- The piece lines a hollow robot joint: a cable harness of up to 5 mm runs through it and twists ±175°, and it must never touch the motor shaft outside.
- Datum: floor of the socket in the joint's output hub, which turns the piece. The socket is 14.05 mm wide and 13.5 deep.
- Motor shaft round it: bore 15 mm, up to 2,000 rpm.
- A rubber V-ring for a 14 mm shaft sits on it from 28 to 32 mm and turns with it, in grease.
- Far end, 99 mm from the datum: a magnetic code ring with a 13.78 mm bore, chamfered 0.3 mm at its leading end, is pressed on over the last 7.5 mm, against a stop. It must turn exactly with the hub, and a bearing round its hub steadies it.
- Loads: only the ring's press force and bearing drag.
- 200 a year.

With almost no load, this is a length of drawn tube: 304 stainless, which needs no coating where the V-ring grips it. It is cut to 99 mm, faced and chamfered at both ends so that the harness meets no sharp edge.

Drawn tube can be 0.1 mm over its size, and at 14.1 mm it wouldn't enter the hub's socket. So it is bought as 15 x 1.5 mm, and its outside is turned and ground to 14 h9. That leaves 0.05 to 0.09 mm for adhesive in the socket and 0.5 mm a side to the spinning shaft. A 1 mm wall gives a 12 mm bore, so the 5 mm harness has room to twist.

The code ring needs the most accuracy. Its seat, 7.5 mm long, is ground to 13.8 mm, 0.02 over the ring's bore for a press fit. The 0.1 mm step where the seat ends is too low to stop the ring: the chamfer opens the ring's bore to 14.38 mm, so it would ride 0.19 mm too far. The tube's far end is the stop instead: a flat punch presses the ring on until it meets that end, and the ring is then flush with it. The wall under the ring is still 0.9 mm.

The model, in OpenSCAD:

```openscad
// Cable tube 20. The brief's datum, the floor of the hub's socket, lies at z = 11; the far end lies at z = -88.

$fn = 96;
eps = 0.01;

CODE_FACE = 4.7;
CODE_T = 2.5;
CODE_JOURNAL = 5;

tube = [14, 12];  // cable tube: outside, bore
brake_back = -83.3;
tube_top = 11;
code_seat = tube[0] - 0.2;  // ground on the cable tube's end
low = brake_back - CODE_FACE;

outer_edge = 0.25;
bore_edge = 0.3;

// Half the cut through the tube, to be revolved about z.
// It is bonded into the hub. Its far end carries the output code ring, and runs in a bearing in the rotor.
module cable_tube_line() {
    outside = tube[0] / 2;
    bore = tube[1] / 2;
    polygon([
        [outside - outer_edge, low],
        [outside, low + outer_edge],
        [outside, tube_top - outer_edge],
        [outside - outer_edge, tube_top],
        [bore + bore_edge, tube_top],
        [bore, tube_top - bore_edge],
        [bore, low + bore_edge],
        [bore + bore_edge, low]
    ]);
}

rotate_extrude()
    difference() {
        cable_tube_line();
        // The code ring's seat. Its step is no stop: a flat punch presses the ring on until it meets the tube's end
        translate([code_seat / 2, low - eps])
            square([1, CODE_T + CODE_JOURNAL + eps]);
    }
```
